- Closes the top of a drone's three-bladed folding propeller, and supports the upper ends of the three blade pivots.
- Datum: the motor's axis. The pivots stand on a 38 mm radius, 120° apart.
- Each pivot is a bush, 10 mm outside and 13 mm long, on the hub below, with an M6 screw through it into the hub. The bush must be clamped tight while the blade swings on it.
- A wave washer of 18 mm outside diameter lies on each blade, and needs a flat face over it.
- At 3,800 rpm each blade pulls outward with about 1.8 kN, shared between hub and cap.
- Outdoors, wet; 1,800 a year. It spins, so it has to be light and balanced.

Without a cap each screw would be a cantilever, bent by 1.8 kN. Tying the three upper ends together lets the blades' pulls cancel in one flat plate.

So the part is flat, and laser cutting from 6061-T6 suits it: no tooling, and the outline and holes are cut in one go, which keeps the balance. The plate is 3.04 mm thick. Three arms run from a 24 mm centre out to the pivots. Each is 18 mm wide with a round end, just enough to cover the wave washer. The inner corners have 7 mm fillets.

The holes are 6.3 mm: they clear the M6 screw, and leave metal over the bush's end to clamp it. If the cap takes half the pull, 900 N acts on (18 − 6.3) × 3.04 = 35.6 mm² beside a hole, or 25 MPa.

The part in CadQuery (millimetres):

```python
"""Propeller cap."""

from math import hypot
import cadquery as cq

HUB_END_R = 9
HUB_WAIST = 12
PIVOT_R = 38
PIVOT_BORE = 6.1
PROP_CAP_T = 3.04


def three_arms(centre_r, thickness):
    arm = (
        cq.Workplane("XY")
        .center(PIVOT_R / 2, 0)
        .slot2D(PIVOT_R + 2 * HUB_END_R, 2 * HUB_END_R)
        .extrude(thickness)
    )
    body = cq.Workplane("XY").circle(centre_r).extrude(thickness)
    for angle in (0, 120, 240):
        body = body.union(arm.rotate((0, 0, 0), (0, 0, 1), angle))
    return (
        body.edges("|Z")
        .filter(lambda e: hypot(e.Center().x, e.Center().y) < centre_r + 1)
        .fillet(7)
    )


cap = (
    three_arms(HUB_WAIST, PROP_CAP_T)
    .faces(">Z")
    .workplane(origin=(0, 0, PROP_CAP_T))
    .polarArray(PIVOT_R, 0, 360, 3)
    .hole(PIVOT_BORE + 0.2)
)

result = cap
```
